The cylinder that closes a log grapple's clamp pushes back against a pair of these parts, which stand on an 85 mm cross tube. Taking the tube's axis as datum, the cylinder's 25 mm base pin lies 64 mm behind it and 153 mm above. The cylinder's base is 60 mm wide and rocks about 9° between the pair. Each part takes half of 39.2 kN, pushed rearward and 5 to 14° downward. Nothing may stand more than 111 mm behind the tube's axis, where the loader's carrier begins. The pin must not turn in the part on its head's side. 400 a year are welded in place, and there is no machining after that.

Each plate is a short cantilever on the tube, loaded edgewise with 19.6 kN. It is laser cut from 12 mm S355. At the top of the tube it is more than 100 mm wide, so bending stays below 19,600 × 120 / 20,000 = 118 MPa.

The outline is a ring of radius 56 round the tube, which leaves a 13 mm land for the weld, and a head of radius 35 round the pin. Behind, the edge runs out to a knee exactly 111 mm behind the tube's axis, using all the depth there is.

The tube hole is 85.4 mm so that the plate slides on a tube of 85.0 mm. Stock tube can be oversize by all of this play or more, so the hole is cut to suit each measured lot, 0.4 mm over the tube. The pin hole is cut undersize and reamed to 25 mm while the plate is loose. A mandrel then keeps the pair in line during welding. On the head's side the pin's knurl bites into this hole. In both plates the bearing pressure is 19,600 / (12 × 25) = 65 MPa.

CAD program (build123d, mm):

```python
"""Anchor plate, seen from the side: x points forward, y up.

The tube's axis is at (111, 680), and x = 0 is where the loader's carrier begins.
"""

from math import acos, atan2, cos, degrees, dist, radians, sin
from build123d import *

def polar(centre, radius, angle):
    return (centre[0] + radius * cos(radians(angle)), centre[1] + radius * sin(radians(angle)))


def bearing(a, b):
    return degrees(atan2(b[1] - a[1], b[0] - a[0]))


TUBE_D = 85
TUBE_PLAY = 0.4
UPPER_TUBE = (111, 680)
ANCHOR_T = 12
ANCHOR_R = 35
RING_R = 56
BASE_PIN, ANCHOR_KNEE = (47, 833), (0, 725)
PIN_D = 25

def touch(centre, radius, hand):
    return polar(centre, radius, bearing(centre, ANCHOR_KNEE) + hand * degrees(acos(radius / dist(centre, ANCHOR_KNEE))))

front = bearing(UPPER_TUBE, BASE_PIN) - degrees(acos((RING_R - ANCHOR_R) / dist(UPPER_TUBE, BASE_PIN)))
with BuildPart() as plate:
    with BuildSketch():
        with BuildLine():
            rear = Polyline(touch(UPPER_TUBE, RING_R, 1), ANCHOR_KNEE, touch(BASE_PIN, ANCHOR_R, -1))
            top = ThreePointArc(rear @ 1, polar(BASE_PIN, ANCHOR_R, 90), polar(BASE_PIN, ANCHOR_R, front))
            edge = Line(top @ 1, polar(UPPER_TUBE, RING_R, front))
            ThreePointArc(edge @ 1, polar(UPPER_TUBE, RING_R, -90), rear @ 0)
        make_face()
        with Locations(UPPER_TUBE):
            Circle((TUBE_D + TUBE_PLAY) / 2, mode=Mode.SUBTRACT)
        with Locations(BASE_PIN):
            Circle(PIN_D / 2, mode=Mode.SUBTRACT)
    extrude(amount=ANCHOR_T / 2, both=True)

result = plate.part
```
